This door closes one side of a bench chiller's machine bay. Service staff take it off to reach the compressor; warm air leaves through it, up to half of about 250 m³/h.

Datum: middle of the doorway's bottom edge, on the wall's outer face. The doorway is 234.8 mm wide and 303 high, in a 1 mm wall. Above it, inside, lies a shelf 1.5 thick with its underside at 308.5. The shelf has two slots, 21 × 1.6, centred at ±80 and 12 inboard of the datum face. At the foot, the frame offers two M4 threads at ±90, 12.5 up, 1 mm behind the datum face. The bench is 24 below the datum, and the door must come off without lifting the machine.

IP20 applies: no 12.5 mm ball may enter. The bay holds 230 V wiring, so the door must be earthed to the frame, which is bare galvanised steel. The room is a laboratory, with occasional splashes. 2,000 a year.

Only the foot offers threads, so the top has to hook. The sheet folds in 12 mm and then up, ending in two 20 mm tabs that stand in the shelf's slots. The tabs reach 311.5 mm. Lowering the door by 9 mm brings them just under the doorway's top edge, and the 24 mm below leaves room for that. Two screws then hold the foot. A toothed washer under each head cuts through the paint and earths the door.

The door is 1 mm steel, turret-punched, folded and powder coated. One square punch makes all 288 vents, so no special tool is needed. At 10 mm they keep a finger out, and the 13 mm pitch leaves 3 mm webs. Together they open 288 cm². Half the air, 0.035 m³/s, passes at about 1.2 m/s.

The door is 233.2 mm wide, which leaves 0.8 mm at each side for paint and folding error.

The part in CadQuery (millimetres):

```python
"""Vent door. y runs up from the bench, 24 below the brief's datum; z points out of the machine."""

import cadquery as cq

BOTTOM = 24
SKIN, SEAM = 1, 0.4  # panels; half the gap between two panels
DOOR_W = 234
DOOR_TOP = 327
DOOR_SCREWS = 180
SHELF_Z = 332.5  # underside of the shelf
LIP_IN = 12
TAB_W = 20
TAB_TOP = 335.5
DOOR_TABS = 160
LOW_SCREW_Z = 36.5
VENT, VENT_PITCH, VENT_TOP = 10, 13, 301
SIDE_CROWN = [".#.#########.#.", "###############", ".#############."]
DOOR_VENTS = SIDE_CROWN + ["#" * 15] * 14 + SIDE_CROWN[::-1]

top = DOOR_TOP - SEAM - SKIN / 2
inner, outer = top - SKIN / 2, top + SKIN / 2
lip_back, lip_front = -LIP_IN - SKIN / 2, -LIP_IN + SKIN / 2
lip_end = SHELF_Z - 0.5

panel = (
    cq.Workplane("YZ")
    .polyline([
        (BOTTOM, 0), (outer, 0), (outer, lip_front), (lip_end, lip_front),
        (lip_end, lip_back), (inner, lip_back), (inner, -SKIN), (BOTTOM, -SKIN),
    ])
    .close()
    .extrude(DOOR_W / 2 - SEAM, both=True)
)

# The inside radius is one thickness.
near = cq.selectors.NearestToPointSelector
panel = panel.edges(near((0, inner, -SKIN)) + near((0, outer, lip_front))).fillet(SKIN)
panel = panel.edges(near((0, outer, 0)) + near((0, inner, lip_back))).fillet(2 * SKIN)

tabs = (
    cq.Workplane("XY", origin=(0, TAB_TOP - 2.5, -LIP_IN))
    .pushPoints([(k * DOOR_TABS / 2, 0) for k in (-1, 1)])
    .box(TAB_W, 5, SKIN)
)

vents = (
    cq.Workplane("XY")
    .pushPoints([
        ((i - (len(row) - 1) / 2) * VENT_PITCH, VENT_TOP - k * VENT_PITCH)
        for k, row in enumerate(DOOR_VENTS) for i, mark in enumerate(row) if mark == "#"
    ])
    .rect(VENT, VENT)
    .extrude(3, both=True)
)

holes = (
    cq.Workplane("XY")
    .pushPoints([(k * DOOR_SCREWS / 2, LOW_SCREW_Z) for k in (-1, 1)])
    .circle(4.5 / 2)
    .extrude(6, both=True)
)

result = panel.union(tabs).cut(vents).cut(holes)
```
